Please design the insulating plug end of an in-line solar fuse holder. Zero is its shoulder on the barrel, minus is inside; all in mm.

- Barrel: bore 17.6, narrowing from -15.2 to 16.9 at -16; free to -25.5. Windows above and below, 9 wide, -4.5 to -7.5. Side keyways 2.2 wide, 18.7 across, to -9.3. O-ring 14.5 x 1.2.
- Socket, from the front: shank 4.0, then 5.6 across from 18.7 to 31.2.
- Fuse grip at -4.5: four diagonal fingers 2.6 wide, 12.6 across. Fuse cap 10.3.
- Standard face at 12, body 18.8: nose 8.0 x 22.5, step 9.2 x 4.5, O-ring 7 x 1.5, entry 4.8.
- Mating receptacle: mouth 9.7; side passages 5.8 to 8.1 from the axis, 8 high; latch shoulders 7.2 behind the face.

300,000 a year, for 1000 V, a 50 N pull and 90 °C outdoors.

The awkward point is the nose: a 5.6 mm socket has to get in, yet the finished entry is 4.8 mm. I injection mould the nose open, in flame-retardant polycarbonate, and heat-swage its tip once the socket is seated.

Only the 4 mm shank passes under the nose's O-ring. That leaves 1.5 mm of wall below the 7.2 mm groove, which has rounded corners.

Two latch arms, 5 mm wide, taper from 1.2 to 1.0 mm and splay 3 degrees. Their barbs hook 0.7 mm behind the receptacle's shoulders. Bending them in that far strains the root about 2%. Under 25 N each, the neck sees about 33 MPa, but friction must help keep the barb hooked.

In the barrel, two tongues rooted at -13 snap into the windows, and a pull bends them outward. Keys take any twist. Ribs ending at -4.3 stop the grip. A funnel and a 10.6 mm chamber guide the fuse, with slots for the fingers.

The part in CadQuery (millimetres):

```python
"""Plug housing. With the tip of its nose swaged in, or as it is moulded."""

import math
import cadquery as cq

DRAFT = 0.5
SLOPE = math.tan(math.radians(DRAFT))
EDGE = 0.3  # rounded edges and lead-ins
ROOT_R = 0.4  # at the roots of latch arms and tongues, and in the seal grooves
BARREL_D, BARREL_L = 20.5, 51
BARREL_BORE = 17.6  # at the mouths
SEAL_D, LEAD_AT, LEAD_L = 16.9, 15.2, 0.8  # the bore narrows only after the O-ring has passed the windows
WINDOW_AT = 4.5
WINDOW_L = 3
KEY_D, KEY_W, KEY_L = 18.5, 2, 9  # out of line, the keys butt on the rim before the fuse meets the far grip
BODY_D, BODY_H, BODY_L = 18.8, 10.5, 12
COLLAR_L = 1.5
WAIST_D, WAIST_FROM, WAIST_TO = 14.5, 6.5, 10
SLEEVE_D = 12
POCKET_OUT, POCKET_R = 7.3, 0.4
SHORT_POCKET = [(2.4, POCKET_OUT), (6.2, 5.4), (10.8, 5.4), (10.8, POCKET_OUT)]
WEB = 1.6  # floor between upper and lower pockets
SPIGOT_PLAY = 0.2
SPIGOT_D, SPIGOT_L = BARREL_BORE - SPIGOT_PLAY, 24.5  # its skirt gives 14 of creepage from fuse cap to seal
SPIGOT_W = 14  # across the flats that thin its wall beside the tongues
SEAL_AT = 17.2
SEAL_ROOT = 15
GROOVE_W = 2
CHAMBER_AT, CHAMBER_D = 4.3, 10.6  # its bore guides the fuse cap
SLOT_D, SLOT_W = 12.9, 3.2  # four slots in that bore hide the ends of the grip's fingers
FUNNEL_D, FUNNEL_L = 15.4, 4.5  # leads the fuse into the chamber
CORE_TIP_D, RIB_T = 8.4, 1.2  # ribbed core-out
BULKHEAD_AT = 10.5  # the core-out ends here
TONGUE_ROOT, TONGUE_W, TONGUE_T, TONGUE_GAP = 13, 7, 1.25, 1
TONGUE_Z = SPIGOT_D / 2 - SLOPE * TONGUE_ROOT - TONGUE_T  # its back is flush with the spigot
CATCH_W, CATCH_H, CATCH_LAND, CATCH_PLAY = 8.4, 0.7, 0.5, 0.25  # the head in each window
GRIP_TURN = 45  # ribs, slots and grip fingers lie on the diagonals
NOTCH_FROM = 7.2
NOSE_D, NOSE_L, STEP_D, STEP_L = 8, 22.5, 9.2, 4.5
NOSE_R = 0.5
ENTRY_D, ENTRY_L = 4.8, 2  # finger-proof entry, heat-swaged once the socket is in
NOSE_MOULDED = NOSE_L + 0.9  # with the stock for that entry
RING_AT = 2.5
RING_ROOT = 7.2  # the mate's mouth squeezes the ring 18%
ARM_Y, ARM_W, ARM_L, ARM_SPLAY = 6.55, 5, 10.3, 3
ARM_T, ARM_NECK = 1.2, 1  # at the root and behind the barb
BARB_AT, BARB_H, BARB_LAND, BARB_TIP = NOTCH_FROM + 0.4, 0.8, 0.4, 0.4
END_PLAY = 0.2  # the rivet clamps metal only
GRIP_AT = CHAMBER_AT + END_PLAY  # inside the barrel's end
SHANK_D = 4
FLANGE_D = 5.6
FLANGE_L = 1.5
CONTACT_PLAY = 0.15
SOCKET_RECESS, SOCKET_DEPTH = 3.3, 11
SOCKET_L = GRIP_AT + BODY_L + NOSE_L - SOCKET_RECESS
BAND_AT = SOCKET_L - SOCKET_DEPTH
SOCKET_SEAT = BAND_AT - FLANGE_L


def turned(rows):
    """A round feature along X, revolved from rows of (x, diameter)."""
    points = [(rows[0][0], 0), *[(x, d / 2) for x, d in rows], (rows[-1][0], 0)]
    return cq.Workplane("XY").polyline(points).close().revolve(360, (0, 0, 0), (1, 0, 0))


def drafted(d, depth):
    """A diameter after this depth of draft."""
    return d - 2 * SLOPE * depth


def groove(at, root):
    """The room of an O-ring, with rounded corners."""
    section = (
        cq.Sketch()
        .push([(at, (root + GROOVE_W) / 2)])
        .rect(GROOVE_W, GROOVE_W)
        .reset()
        .vertices()
        .fillet(ROOT_R)
        .reset()
    )
    return cq.Workplane("XY").placeSketch(section).revolve(360, (0, 0, 0), (1, 0, 0))


def pockets(points):
    """Four like pockets, sunk into both flats of a housing."""
    outline = cq.Sketch().polygon([*points, points[0]]).vertices().fillet(POCKET_R).reset()
    return (
        cq.Workplane("XY", origin=(0, 0, BODY_H / 2))
        .placeSketch(outline)
        .extrude((WEB - BODY_H) / 2, taper=2 * DRAFT)
        .mirror("XZ", union=True)
        .mirror("XY", union=True)  # the lower pair
    )


def catch():
    """A sprung tongue whose ramped head stands in a window of the barrel."""
    back, front = -WINDOW_AT - CATCH_PLAY, -WINDOW_AT - WINDOW_L + CATCH_PLAY
    crown = drafted(BARREL_BORE, WINDOW_AT)
    above = cq.Workplane("XY", origin=(0, 0, TONGUE_Z))
    head = (
        turned([(front, crown - 2 * CATCH_H - SPIGOT_PLAY), (back - CATCH_LAND, crown), (back, crown)])
        .translate((0, 0, CATCH_H))
        .intersect(above.box(BARREL_L, CATCH_W, BARREL_D, centered=(True, True, False)))
    )
    tongue = (
        cq.Workplane("YZ", origin=(-TONGUE_ROOT, 0, 0))
        .circle(TONGUE_Z + TONGUE_T)
        .extrude(TONGUE_ROOT + front)
        .intersect(above.box(BARREL_L, TONGUE_W, BARREL_D, centered=(True, True, False)))
    )
    return tongue.union(head)


def housing(length):
    """The housing's outside: flatted body, waist, spigot, seal groove, catches and keys."""
    lead, land = LEAD_AT - EDGE, SEAL_D - SPIGOT_PLAY
    body = turned([(-SPIGOT_L, drafted(land, SPIGOT_L - lead - LEAD_L)), (-lead - LEAD_L, land),
                   (-lead, drafted(SPIGOT_D, lead)), (0, SPIGOT_D), (0, BODY_D), (length, BODY_D)])
    body = body.edges("<X").fillet(EDGE).cut(groove(-SEAL_AT, SEAL_ROOT))
    flats = (
        cq.Workplane("YZ", origin=(COLLAR_L, 0, 0))
        .pushPoints([(0, BODY_H), (0, -BODY_H)])
        .rect(BARREL_D, BODY_H)
        .extrude(length)
    )
    waist = turned([(COLLAR_L, BODY_D), (WAIST_FROM, WAIST_D), (WAIST_TO, WAIST_D), (BODY_L, SLEEVE_D)])
    body = body.cut(flats).union(waist).cut(pockets(SHORT_POCKET))
    # A neck with four flats; the tongues swing over the upper and the lower, which are their stops
    floor, side = TONGUE_Z - TONGUE_GAP, SPIGOT_W / 2
    roof = [(side, floor - side * SLOPE), (0, floor), (-side, floor - side * SLOPE)]
    around_neck = (
        cq.Workplane("YZ", origin=(-TONGUE_ROOT, 0, 0))
        .rect(BODY_D, BODY_D)
        .polyline([*roof, *[(-y, -z) for y, z in roof]])
        .close()
        .extrude(TONGUE_ROOT - WINDOW_AT + TONGUE_GAP)
    )
    body = body.cut(around_neck).union(catch()).union(catch().mirror("XY"))
    body = body.edges(
        cq.selectors.NearestToPointSelector((-TONGUE_ROOT, 0, TONGUE_Z))
        + cq.selectors.NearestToPointSelector((-TONGUE_ROOT, 0, -TONGUE_Z))
    ).fillet(ROOT_R)
    keys = (
        cq.Workplane("YZ")
        .circle(KEY_D / 2)
        .extrude(-KEY_L)
        .intersect(cq.Workplane("XY").box(BARREL_L, BARREL_D, KEY_W))
    )
    return body.union(keys)


def rear_hollow():
    """Funnel, fuse chamber and finger slots; then the core-out, whose four ribs stop the grip and steady the shank."""
    length, depth, hole = SPIGOT_L - CHAMBER_AT, CHAMBER_AT + BULKHEAD_AT, SHANK_D + CONTACT_PLAY
    grown = 2 * SLOPE * length
    hollow = turned([(-SPIGOT_L, FUNNEL_D), (FUNNEL_L - SPIGOT_L, drafted(CHAMBER_D, FUNNEL_L - length)),
                     (2 * COLLAR_L, drafted(CHAMBER_D, CHAMBER_AT + 2 * COLLAR_L)), (WAIST_FROM, CORE_TIP_D),
                     (BULKHEAD_AT, drafted(CORE_TIP_D, BULKHEAD_AT - WAIST_FROM))])
    for turn in (GRIP_TURN, -GRIP_TURN):
        rib = (
            cq.Workplane("YZ", origin=(-CHAMBER_AT, 0, 0))
            .rect(SLOT_D, RIB_T)
            .extrude(depth, taper=-DRAFT)
            .rotate((0, 0, 0), (1, 0, 0), turn)
        )
        section = (
            cq.Sketch()
            .circle((SLOT_D + grown) / 2)
            .rect(SPIGOT_D, SLOT_W + grown, angle=turn, mode="i")
            .rect(SPIGOT_D, CHAMBER_D + grown, mode="i")  # keeps the wall under the tongues
        )
        slot = cq.Workplane("YZ", origin=(-SPIGOT_L, 0, 0)).placeSketch(section).extrude(length, taper=DRAFT)
        hollow = hollow.cut(rib).union(slot)
    return hollow.union(turned([(-CHAMBER_AT, drafted(hole, -depth)), (BULKHEAD_AT, hole)]))


def seat_rows(seat, end):
    """The hole for a contact's shank, the ledge on which its flange sits, and the flange's room up to end."""
    ledge, hole, room = seat - GRIP_AT, SHANK_D + CONTACT_PLAY, FLANGE_D + CONTACT_PLAY
    return [(BULKHEAD_AT, hole), (ledge, drafted(hole, BULKHEAD_AT - ledge)), (ledge, room), (end, drafted(room, ledge - end))]


def nose_hollow(swaged=True):
    """The socket's seat, its room in the nose, and the entry that leads the mate's pin to it."""
    tip = BODY_L + NOSE_L
    entry = [(tip - ENTRY_L, ENTRY_D), (tip - 2 * EDGE, ENTRY_D), (tip, ENTRY_D + 2 * EDGE)]
    rows = seat_rows(SOCKET_SEAT, tip - ENTRY_L) + entry if swaged else seat_rows(SOCKET_SEAT, BODY_L + NOSE_MOULDED)
    return turned(rows)


def latch_arm():
    """An arm with a rounded root, and a barb with a ramp in front and a square back."""
    root, foot = -0.1, 2 * ROOT_R
    return (
        cq.Workplane("XY")
        .polyline([(-foot, -foot), (root, -foot), (root, 0), (ARM_L, 0), (ARM_L, BARB_TIP),
                   (BARB_AT + BARB_LAND, ARM_NECK + BARB_H), (BARB_AT, ARM_NECK + BARB_H),
                   (BARB_AT, ARM_NECK), (root, ARM_T), (root, ARM_T + foot), (-foot, ARM_T + foot)])
        .close()
        .extrude(ARM_W / 2, both=True)
        .edges("|Z")
        .edges(cq.selectors.BoxSelector((root - EDGE, -EDGE, -1), (root + EDGE, ARM_T + EDGE, 1)))
        .fillet(ROOT_R)
    )


swaged = True

top, tip = BARREL_D / 2, NOSE_L if swaged else NOSE_MOULDED
face_draft = (  # draft on the face
    cq.Workplane("XZ", origin=(BODY_L, 0, 0))
    .polyline([(0, 0), (-top * SLOPE, -top), (1, -top), (1, top), (-top * SLOPE, top)])
    .close()
    .extrude(top, both=True)
)
nose = turned([(-EDGE, STEP_D), (STEP_L, STEP_D), (STEP_L, NOSE_D), (tip, NOSE_D)]).translate((BODY_L, 0, 0))
arm = latch_arm().rotate((0, 0, 0), (0, 0, 1), ARM_SPLAY).translate((BODY_L, ARM_Y, 0))

plug = housing(BODY_L).cut(face_draft).union(nose)
plug = plug.edges(">X").fillet(NOSE_R).cut(groove(BODY_L + RING_AT, RING_ROOT))
plug = plug.union(arm).union(arm.mirror("XZ"))
plug = plug.cut(rear_hollow()).cut(nose_hollow(swaged))

result = plug
```
